In a flat joint motor the magnet ring must be carried on the gearbox shaft. Twenty a year. Datum: the outer face of the shaft's upper bearing, heights away from the gearbox.

- Magnet ring: bore 40 mm, from -6.7 to 7.3 mm. It must stay concentric and at that height.
- Shaft: a hexagon 6.78 mm across flats, ending at 2.9 mm, with an M4 thread in its end. A sensor magnet's holder, 10 mm across, screws in there and can clamp what lies under it.
- Bearing: the inner ring turns and is 10.6 mm across. The outer ring stands still, in a fixed boss 21 mm across that ends at 0.
- A fixed sensor board, 30 mm across, begins at 8.2 mm; its screw heads reach down to 6.6.
- Torque 1.5 N m, about 3,150 rpm, reversing often, so inertia counts.

Every gram here is accelerated at each step, so the hub is a thin cup turned from 6061. The wall under the magnets is 1.7 mm, and a 2.2 mm web joins it to the shaft.

The outside is 39.96 mm, which leaves 0.02 mm all round for adhesive. The bond is hardly loaded: 1.5 N m at a 20 mm radius is 75 N over some 1,750 mm². A 43 mm flange at the outer end stops the ring at its height.

A broached hexagon carries the torque. The web's outer face lies at 3.0 mm, 0.1 beyond the shaft's end, so the magnet holder clamps the hub and not the shaft. On the other side a 10 mm boss, 0.8 mm high, touches only the bearing's inner ring and holds the web clear of the fixed boss. The 36.5 mm bore passes round that boss, and round the sensor board at the open end.

CAD program (CadQuery, mm):

```python
"""Rotor hub. z runs away from the gearbox; the bearing's outer face, from which the brief counts heights, lies at z = 45."""

import math
import cadquery as cq

LEAD_IN = 0.3
BOND = 0.04
STATOR_L = 10
ROTOR_BORE = 40
ROTOR_L = 14
STATOR_Z = 40.3
ROTOR_Z = STATOR_Z - (ROTOR_L - STATOR_L) / 2
ROTOR_BEARING_W = 5
ROTOR_BEARING_Z = (34, 40)
SHAFT_COLLAR_D = 10
SHAFT_HEX = 6.8
HEX_LEAD_IN = 0.4
HUB_Z, HUB_WEB, HUB_BORE, HUB_FLANGE_D, HUB_FLANGE_T = ROTOR_BEARING_Z[1] + ROTOR_BEARING_W, (45.8, 48), 36.5, 43, 1


def disc(d, z0, z1):
    return cq.Workplane("XY", origin=(0, 0, z0)).circle(d / 2).extrude(z1 - z0)


def make_rotor_hub():
    flange_z = ROTOR_Z + ROTOR_L
    top = flange_z + HUB_FLANGE_T
    hex_socket = (
        cq.Workplane("XY", origin=(0, 0, HUB_Z))
        .polygon(6, SHAFT_HEX / math.cos(math.radians(30)))
        .extrude(HUB_WEB[1] - HUB_Z)
    )
    mouth_r = SHAFT_HEX / 2 + HEX_LEAD_IN
    depth = HEX_LEAD_IN + 0.1
    lead_in = cq.Solid.makeCone(mouth_r, mouth_r - depth, depth, cq.Vector(0, 0, HUB_Z), cq.Vector(0, 0, 1))
    return (
        disc(ROTOR_BORE - BOND, ROTOR_Z, flange_z)
        .faces("<Z")
        .edges()
        .chamfer(LEAD_IN)
        .union(disc(HUB_FLANGE_D, flange_z, top))
        .cut(disc(HUB_BORE, ROTOR_Z, HUB_WEB[0]))
        .cut(disc(HUB_BORE, HUB_WEB[1], top))
        .union(disc(SHAFT_COLLAR_D, HUB_Z, HUB_WEB[0]))  # bears on the inner ring only
        .cut(hex_socket)
        .cut(cq.Workplane(obj=lead_in))
    )


result = make_rotor_hub()
```
